Turning a knob must push or pull a slide over 40.7 mm against about 250 N of drag, 800 N at most, in a clean room. This part joins the knob to the slide's drive block. The block has a T-slot: a web 4 mm thick with an 8.5 mm wide slot, and behind it a space 4 mm deep and 12 mm wide. The thread is an M10 insert, 15 mm long, in the middle of a fixed post 17.5 mm thick; with the slide at its far end, the post's outer face is 66.1 mm from the part's inner end, and there the knob should touch it. The knob has an M10 bore 18 mm deep and an M5 set screw 6.5 mm from its hub face. Yearly need: 60.

The screw needs a head that turns in the slot yet pulls both ways. Its head is 11.5 mm across and 3.8 mm thick, which leaves 0.2 mm of end play in the 4 mm space. An 8 mm neck passes the slot; it is 8 mm long, so the thread starts clear of the 4 mm web.

The length is the post's distance plus the knob's bore: 66.1 + 18 = 84.1 mm. A flat 1 mm deep and 9.6 mm long, centred 72.6 mm from the head's end, takes the set screw. It lies wholly inside the knob, so it never enters the insert.

I turn it from 17-4PH in condition H1150, which runs well in a bronze insert, then tumble and passivate it. The neck carries 800 N on 50 mm², about 16 MPa; size follows the thread and the hand, not the load.

CAD program (build123d, mm):

```python
"""Side screw. z = 0 is the end of the head."""

from build123d import *

M10 = 10
THREAD_CHAMFER = 1
KNOB_BORE = 18
KNOB_SET_Z = 6.5
FLAT_DEPTH, FLAT_L = 1, 9.6  # each knob's set screw bears on a flat
SIDE_HEAD_D, SIDE_HEAD_T, SIDE_NECK_D, SIDE_NECK_L, SIDE_L = 11.5, 3.8, 8, 8, 84.1  # head and neck
ON_FLOOR = (Align.CENTER, Align.CENTER, Align.MIN)
SIDE_KNOB_Z = SIDE_L - KNOB_BORE


def screw_flat(d, z, length=FLAT_L, depth=FLAT_DEPTH):
    return Pos(d / 2, 0, z) * Box(2 * depth, d, length, mode=Mode.PRIVATE)


with BuildPart() as screw:
    with Locations((0, 0, SIDE_HEAD_T + SIDE_NECK_L)):
        Cylinder(M10 / 2, SIDE_L - SIDE_HEAD_T - SIDE_NECK_L, align=ON_FLOOR)
    chamfer(screw.edges().sort_by(Axis.Z)[-1], THREAD_CHAMFER)
    Cylinder(SIDE_NECK_D / 2, SIDE_HEAD_T + SIDE_NECK_L, align=ON_FLOOR)
    Cylinder(SIDE_HEAD_D / 2, SIDE_HEAD_T, align=ON_FLOOR)
    add(screw_flat(M10, SIDE_KNOB_Z + KNOB_SET_Z), mode=Mode.SUBTRACT)

result = screw.part
```
